A small mains transformer needs the three-legged part of its iron core. A straight yoke closes the magnetic circuit across the legs' ends, which are the datum here.
- Primary: 470 turns on 115 V, 60 Hz.
- Bobbin, round the middle leg: square eye of 28.4 mm, cheeks 55 mm square, 41.6 mm long.
- Yoke: 84 mm long, 14 mm high, 28 mm deep, glued to the legs with a film of about 0.02 mm. The magnetising current lost to that film should stay below 0.1 A.
- Two steel frames clamp the core front and back. Their upper M4 bolts pass 35 mm to each side of the middle, 49 mm above the datum.
- Runs last half an hour and may follow one another.
- 400 transformers a year.

Alternating flux would drive eddy currents round a solid core, so this one is a stack of stamped 0.5 mm sheets of M400-50A, bonded together.

The middle leg is 28 mm square and fits the bobbin's eye with 0.2 mm a side. Its flux density is 115/(4.44 × 60 × 470 × 0.000784) = 1.2 T, below this steel's saturation. Outer legs and back are 14 mm wide, because each carries half the flux.

The windows are 14 mm wide and 42 mm long, which leaves the bobbin 0.5 mm at its cheeks and 0.4 mm in length.

The three leg ends are ground in one plane after stacking. Flux crosses the glue twice, and 1.2 T/µ0 × 0.04 mm/470 turns is 0.08 A at the peak; uneven ends would thicken the film and raise that.

The 4.5 mm bolt holes sit in the corners. The narrowest section there runs from the window's corner to the hole, 9.9 - 2.25 = 7.65 mm, and on from the hole to the nearest outer edge, 7 - 2.25 = 4.75 mm. That is 12.4 mm of steel, less than a leg's 14 mm, and it raises the flux density to 1.2 × 14/12.4 = 1.4 T over a short stretch. This is still below saturation, so the holes don't choke the flux.

The part in build123d (millimetres):

```python
"""E core. The legs' ends lie at y = 14, as y = 0 is the far side of the yoke."""

from build123d import *

CLEAR = {2.5: 2.9, 3: 3.4, 4: 4.5}
LIMB = 14
STACK = 28
CORE_BOLTS = [(s * 2.5 * LIMB, h * LIMB) for h in (0.5, 4.5) for s in (-1, 1)]

with BuildPart() as core:
    with BuildSketch():
        with Locations((0, LIMB)):
            Rectangle(6 * LIMB, 4 * LIMB, align=(Align.CENTER, Align.MIN))
            with GridLocations(3 * LIMB, 0, 2, 1):
                Rectangle(LIMB, 3 * LIMB, align=(Align.CENTER, Align.MIN), mode=Mode.SUBTRACT)
        with Locations(*CORE_BOLTS[2:]):
            Circle(CLEAR[4] / 2, mode=Mode.SUBTRACT)
    extrude(amount=STACK / 2, both=True)

result = core.part
```
